We need a cover over each drive wheel of a small indoor transport robot, to keep floor dirt out of the electrics and stiffen the base around the wheel's opening. Measure x outward from the robot's centreline, y from the axle, and z from the floor.

The base's top is at z = 105. Its opening runs from x = 72 outward, y = ±87. The tyre is 165 mm in diameter, lies at x = 147 to 191 and has its axle at z = 82.5; it rises 11 mm and then stands 3 mm further forward. The wheel must come out sideways. A removable side cover has its inside at x = 213.5. The base's edge flange stands at x = 210 to 213, up to z = 141.

A spring pushes up under the housing at x = 91, y = 0 with 111 N, and 149 N at full lift. An equipment rail lies on top, held by an M4 screw at the same spot. The battery's plug reaches out to x = 45. We build 400 a year.

The housing has to clear a rising tyre, carry a spring and leave the outer side open. I cut it from 1.5 mm DC01 and fold three walls down from the roof. The fourth side stays open, so the wheel comes out sideways and the side cover closes the gap. The corners are welded shut against dirt.

Inside, the walls follow the base's opening: x = 72 and y = ±87. The raised tyre tops out at 82.5 + 11 + 82.5 = 176 mm. The roof's underside is at 178.5, which leaves 2.5 mm.

The sheet ends at x = 213, 0.5 mm short of the side cover. Both end walls are notched from x = 209.9 outward up to z = 141.5, to pass the base's flange, with a further step at the foot for its bend.

One 5.4 mm hole at x = 91 takes a pressed-in M4 nut for the rail. It lies on the spring's axis, so it can also centre the spring's seat. The shape is symmetrical about the axle, so one piece, turned round, serves both sides.

CAD program (CadQuery, mm):

```python
"""Wheel housing. Drawn on the left side. It shuts the wheel off from the electrics, and braces the frame; the side cover closes it."""

import cadquery as cq

half_w = 215
skin, plate, weld_gap, seam = 1.5, 3, 0.1, 0.5
base_z = 102
base_top = base_z + plate
inner_w = half_w - skin
clinch_hole = {3: 4.2, 4: 5.4, 5: 6.4, 6: 8.7}
cover_play = 1
flange_x = inner_w - cover_play / 2
well_x, well_y, well_h, flange_top = 72, 87, 73.5, 141  # inside a wheel housing
arm_x = 91
rail_screw = arm_x  # the rail's nuts centre the spring seats

roof = base_top + well_h  # underside of the roof
end_x = inner_w - seam  # open end, towards the side cover


def block(x0, x1, half_y, top):
    """A block that stands on the base, centred on y = 0."""
    return cq.Workplane("XY", origin=(x0, 0, base_top)).box(
        x1 - x0, 2 * half_y, top - base_top, centered=(False, True, False)
    )


# Roof and side walls, with one thickness inside the bends
side_walls = (
    block(well_x + skin, end_x, well_y + skin, roof + skin)
    .edges("|X and >Z")
    .fillet(2 * skin)
    .cut(block(well_x + skin, end_x, well_y, roof).edges("|X and >Z").fillet(skin))
)

# Roof and end wall
end_wall = (
    block(well_x - skin, end_x, well_y - skin, roof + skin)
    .edges("|Y and <X and >Z")
    .fillet(2 * skin)
    .cut(block(well_x, end_x, well_y - skin, roof).edges("|Y and <X and >Z").fillet(skin))
)

# Below the bends the walls run on to the corners, where they are welded shut
weld_top = roof - 2 * skin
side_edges = block(well_x + 2 * weld_gap, end_x, well_y + skin, weld_top).cut(
    block(well_x + 2 * weld_gap, end_x, well_y, weld_top)
)
end_edges = block(well_x - skin, well_x, well_y - 2 * weld_gap, weld_top)

well = side_walls.union(end_wall).union(side_edges).union(end_edges)

# Room for the flange and the base
well = well.cut(block(flange_x - plate - weld_gap, half_w, 2 * well_y, flange_top + seam))
well = well.cut(block(flange_x - 2 * plate, half_w, 2 * well_y, base_top + plate))

# Screw hole in the roof
well = well.cut(
    cq.Workplane("XY", origin=(rail_screw, 0, roof - skin))
    .circle(clinch_hole[4] / 2)
    .extrude(3 * skin)
)

result = well
```
